- Balance beam on a robot's left side: carries a wheel drive and a front castor, and rocks 4.5° each way. 20 a year.
- Datum: ground under the axle, x rearward, z up; outboard from the inner face.
- Pivot: 12 mm spigot, (−100,56).
- Bearing housing: 41.8 body, (0,70); M5 on a 54 circle.
- Gearbox, inboard: pilot 32, M5 on a 52 circle; 57.8 behind the axle, 7° up, with 4 mm of belt adjustment. The belt hides the screw nearest the axle.
- Castor: M5, 42 square, at x −272, 38 outboard, top at z 100; trail 24; its wheel sweeps R63, 75 high.
- Spring arm, outboard: M5 at (−169.5,77), (−155.5,77).
- Stop pads, 12 wide, tops at z 33: x −198 and 30.
- Room: frame 8 outboard from x −200 rearward, and above z 124 from x −290; crossbars' undersides z 124, x ±60 to ±80; floor z 30; inverter from x 96 rearward.
- Load: up to 220 N on the castor.

All but the castor's seat lies in one upright plane, so this is a laser-cut plate of 5 mm S235 with a single bend, zinc plated. The bend makes the flange over the castor. The frame leaves 8 mm, and the plate keeps 3 of them free.

With the castor trailing forward, 220 N acts 196 mm from the pivot. That is 43 N m, roughly 35 N/mm² through the pivot hole, and the castor's offset adds some 20 N/mm² of twist.

The lower edge steps up to z 76 over the castor's wheel. The front pad is nearer to the pivot than the rear one, so the edge drops there to a heel at 41.2, against 43.7 elsewhere, and both pads stop the swing at 4.5°. The rear upper corner has a 30 mm radius; left square, it would strike the crossbar at full swing.

The gearbox gets slots 4 mm long between centres, for its pilot and the three screws that can be reached. The pivot hole is reamed, and housing and castor screw into tapped holes.

The model, in OpenSCAD:

```openscad
// Left rocker.

$fn = 96;
eps = 0.01;

CLEAR_5 = 5.5;  // M5 clearance hole, ISO 273
BAR = 20;
RAIL_Y = 128;
UPRIGHT_X = [135, 190];
PIVOT_X = -100;
PIVOT_Z = 56;
PLATE_T = 5;
PLATE_GAP = 3;
ROCKER_R = 3;
PLATE_Y = RAIL_Y - BAR / 2 - PLATE_GAP - PLATE_T;
ROCKER_LOW = 43.7;
ROCKER_TOP = 110;
ARM_TOP = 92;
ARM_SLOPE_L = 23;
ARM_R = 10;
FLANGE_X = [-304, -208];
CASTOR_FLANGE = 62;
WEB_LOW = 76;
WEB_LOW_X = -236;  // the web steps up over the castor's sweep
HEEL_X = [-207, -188, -176];
HEEL_Z = 41.2;
SHOULDER = -45;
NOSE = 93;
NOSE_R = 30;
SPIGOT_D = 12;
SPRING_X = -(UPRIGHT_X[0] + UPRIGHT_X[1]) / 2;
SPRING_Z = 77;
ARM_SCREWS = 14;
WHEEL_D = 140;
AXLE_Z = WHEEL_D / 2;
BELT_CENTRES = 57.8;
MOTOR_ANGLE = 7;
BELT_TAKE_UP = 4;
GEARBOX_PILOT = 32;
GEARBOX_PCD = 52;
HOUSING_D = 42;
HOUSING_PCD = 54;
TAP_D = 5;
CASTOR_PITCH = 42;
FRONT_CASTOR_AT = [-272, 148];
FRONT_H = 100;
FLANGE_TIP = FRONT_CASTOR_AT[1] + CASTOR_FLANGE / 2 - PLATE_Y;

function polar(radius, angle) = radius * [cos(angle), sin(angle)];
function unit(v) = v / norm(v);

// The arc of radius r that rounds corner b between its neighbours a and c.
function corner_arc(a, b, c, r) =
    let (
        u = unit(a - b),
        v = unit(c - b),
        half = acos(u * v) / 2,
        centre = b + unit(u + v) * r / sin(half),
        from = b + u * r / tan(half) - centre,
        start = atan2(from.y, from.x),
        sweep = (cross(u, v) < 0 ? 1 : -1) * (180 - 2 * half),
        n = ceil(abs(sweep) * $fn / 360)
    )
    [for (i = [0:n]) centre + polar(r, start + sweep * i / n)];

// A polygon of [x, y, corner radius] points.
module rounded_polygon(points) {
    n = len(points);
    xy = [for (p = points) [p[0], p[1]]];
    polygon([
        for (i = [0:n - 1])
            each points[i][2] == 0
                ? [xy[i]]
                : corner_arc(xy[(i + n - 1) % n], xy[i], xy[(i + 1) % n], points[i][2])
    ]);
}

module slot(width) {
    rotate(MOTOR_ANGLE)
        hull()
            for (s = [-1, 1])
                translate([s * BELT_TAKE_UP / 2, 0])
                    circle(d = width);
}

module web_outline() {
    rounded_polygon([
        [FLANGE_X[0], WEB_LOW, ROCKER_R],
        [WEB_LOW_X, WEB_LOW, ARM_R],
        [HEEL_X[0], HEEL_Z, ROCKER_R],
        [HEEL_X[1], HEEL_Z, 0],
        [HEEL_X[2], ROCKER_LOW, 0],
        [NOSE, ROCKER_LOW, NOSE_R],
        [NOSE, ROCKER_TOP, NOSE_R],
        [SHOULDER, ROCKER_TOP, ARM_R],
        [SHOULDER - ARM_SLOPE_L, ARM_TOP, ARM_R],
        [FLANGE_X[1], ARM_TOP, ROCKER_R - 1],
        [FLANGE_X[1], FRONT_H - PLATE_T, 0],
        [FLANGE_X[0], FRONT_H - PLATE_T, 0]
    ]);
}

module web_holes() {
    for (s = [-1, 1])
        translate([SPRING_X + s * ARM_SCREWS / 2, SPRING_Z])
            circle(d = CLEAR_5);
    translate([PIVOT_X, PIVOT_Z])
        circle(d = SPIGOT_D);
    translate([0, AXLE_Z]) {
        circle(d = HOUSING_D);
        for (k = [0:3])
            translate(polar(HOUSING_PCD / 2, 45 + 90 * k))
                circle(d = TAP_D);
        translate(polar(BELT_CENTRES, MOTOR_ANGLE)) {
            slot(GEARBOX_PILOT + 0.5);
            // the three outside the belt
            for (k = [0:2])
                translate(polar(GEARBOX_PCD / 2, MOTOR_ANGLE - 90 + 90 * k))
                    slot(CLEAR_5);
        }
    }
}

module web() {
    rotate([90, 0, 0])
        linear_extrude(PLATE_T)
            difference() {
                web_outline();
                web_holes();
            }
}

// The section of the bent sheet; the inside radius is one thickness.
module bent_section() {
    rounded_polygon([
        [-FLANGE_TIP - eps, FRONT_H, 0],
        [-PLATE_T, FRONT_H, PLATE_T],
        [-PLATE_T, WEB_LOW + ROCKER_R, 0],
        [0, WEB_LOW + ROCKER_R, 0],
        [0, FRONT_H + PLATE_T, 2 * PLATE_T],
        [-FLANGE_TIP - eps, FRONT_H + PLATE_T, 0]
    ]);
}

// The castor flange seen from above, with the castor's taps.
module flange_plan() {
    difference() {
        rounded_polygon([
            [FLANGE_X[0], -FLANGE_TIP, ROCKER_R],
            [FLANGE_X[1], -FLANGE_TIP, ROCKER_R],
            [FLANGE_X[1], eps, 0],
            [FLANGE_X[0], eps, 0]
        ]);
        for (sx = [-1, 1], sy = [-1, 1])
            translate([
                FRONT_CASTOR_AT[0] + sx * CASTOR_PITCH / 2,
                PLATE_Y - FRONT_CASTOR_AT[1] + sy * CASTOR_PITCH / 2
            ])
                circle(d = TAP_D);
    }
}

module flange() {
    intersection() {
        translate([FLANGE_X[0] - eps, 0, 0])
            rotate([90, 0, 90])
                linear_extrude(FLANGE_X[1] - FLANGE_X[0] + 2 * eps)
                    bent_section();
        linear_extrude(FRONT_H + 2 * PLATE_T)
            flange_plan();
    }
}

union() {
    web();
    flange();
}
```
